- Job: close a hand window in the side of a robot's hollow lower arm, and hold the cable bracket behind it.
- Datum: centre of the window, x forward, y down. The window is 136 × 100 mm in a raised, flat machined face.
- Two M6 threads in that face at (±79, 0).
- On the inner side sits a bracket with a 64 × 44 mm foot. Its two M6 screws go at (−24.3, 0.4) and (−12.3, −20.4), which leans the clip so that the harness bows away from an edge.
- The bracket steadies a moving 21 mm harness, so the load is light but never stops.
- Oil mist and hosing down; the arm's inside need not be sealed.
- 400 a year.

A flat plate is enough, as the face is flat and nothing has to be sealed. It is laser-cut from 6 mm mild steel, tapped, tumbled and painted.

The thickness comes from the bracket's threads: 6 mm gives M6 a full diameter of engagement, so no nuts stand out from the plate's outer face. At 180 × 130 mm the plate overlaps the window by 22 mm at the ends, which leaves room for the two fixing holes, and by 15 mm above and below.

Two screws hold it, since the load is only the harness's tug. The corners are rounded to 8 mm and tumbling takes the burr off the edges, because fitters handle the plate beside cables.

The model, in CadQuery:

```python
"""Cable guard."""

import cadquery as cq

CLEAR = {3: 3.4, 4: 4.5, 5: 5.5, 6: 6.6, 8: 9, 10: 11, 12: 13.5, 16: 17.5, 20: 22}

BRACKET = dict(holes=[(50, -12), (50, 12)])
GUARD = (180, 130, 6)
GUARD_SCREWS, GUARD_BRACKET = [(-79, 0), (79, 0)], ((25, 15), 210)  # its clip leans, so the harness always bows away from an edge of the arm

thick = GUARD[2]
at, turn = GUARD_BRACKET

plate = (
    cq.Workplane("XY")
    .rect(*GUARD[:2])
    .extrude(thick)
    .edges("|Z")
    .fillet(8)
    .faces(">Z")
    .workplane(origin=(0, 0, thick))
    .pushPoints(GUARD_SCREWS)
    .hole(CLEAR[6])
    .faces(">Z")
    .workplane(origin=(*at, thick))
    .transformed(rotate=(0, 0, turn))
    .pushPoints(BRACKET["holes"])
    .hole(6)
)

result = plate
```
